The torso of a reception robot stands on four 20 mm square steel tubes, and this part joins their lower ends to the deck. Take the centre of the deck's four M8 threads, which are on a 200 mm square, as datum, x forward. The tubes stand at (±65, ±110). Two 5 mm dowels rise from the deck at (0, 115) and (-20, -115). An 80 mm square fan, 25 mm high, sits at the datum, and a cable grommet 36 mm across at (-63, 0); both must stay open upward. The heads of two M6 screws, 10 mm across and 6 mm high, stand on the deck at (0, ±72). A computer's edge is at x -120, and the part is lowered through an opening that reaches from x -117 to 119 and y ±140. A visitor leaning on the torso makes 45 N m here, in any direction. Yearly need: 1,000.

Flat 6 mm S235 suits both jobs: the tubes weld straight to it, and it bolts flat to the deck. It is cut by laser, and powder coated once the frame is welded.

The outline is 226 x 270 mm with 25 mm corners. That clears the computer by 7 mm and the lowering opening by 4 to 6 mm, and leaves 15 mm outside the tubes for welds. One opening of 128 x 176 mm, centred 19 mm behind the datum, frees fan, grommet and screw heads.

Leaning lifts a tube with 45 / 0.13 / 2 = 173 N fore and aft, or 45 / 0.22 / 2 = 102 N sideways; the worst diagonal gives √(173² + 102²) = 201 N. The nearest bolt is 36 mm away, so 7.2 N m bends the plate. Even on the 47 mm strip beside the opening that is only 26 MPa.

The bolt holes are 9 mm. One dowel has a 5.4 mm hole and the other a slot along y, so welding shrinkage can't jam them.

The model, in build123d:

```python
"""Frame foot. The origin is on its underside, 105 mm behind the centre of the four bolts; +x is forward."""

from build123d import *

SIDES = (1, -1)  # left, right
CLEAR = {3: 3.4, 4: 4.5, 6: 6.6, 8: 9}  # clearance holes; a hole at a screw's own size is tapped


def grid(x, y, dx, dy):
    return [(x + i * dx / 2, y + j * dy / 2) for i in SIDES for j in SIDES]


PLATE_T = 6
FRAME_WINDOW = (86, 128, 176)  # in the foot: middle, length, width
FOOT_X, FOOT_SIZE, FOOT_BOLTS, FOOT_DOWELS = 105, (226, 270), 200, [(105, 115), (85, -115)]
FOOT_SCREWS = grid(FOOT_X, 0, FOOT_BOLTS, FOOT_BOLTS)


def circles(points, d):
    """Holes in the current sketch."""
    for x, y in points:
        add(Pos(x, y) * Face(Wire.make_circle(d / 2)), mode=Mode.SUBTRACT)


DOWEL_D = 5

with BuildPart() as foot:
    with BuildSketch():
        with Locations((FOOT_X, 0)):
            RectangleRounded(*FOOT_SIZE, 25)
        with Locations((FRAME_WINDOW[0], 0)):
            RectangleRounded(*FRAME_WINDOW[1:], 10, mode=Mode.SUBTRACT)
        circles(FOOT_SCREWS, CLEAR[8])
        circles(FOOT_DOWELS[:1], DOWEL_D + 0.4)
        with Locations(FOOT_DOWELS[1]):
            SlotOverall(9, DOWEL_D + 0.4, rotation=90, mode=Mode.SUBTRACT)
    extrude(amount=PLATE_T)

result = foot.part
```
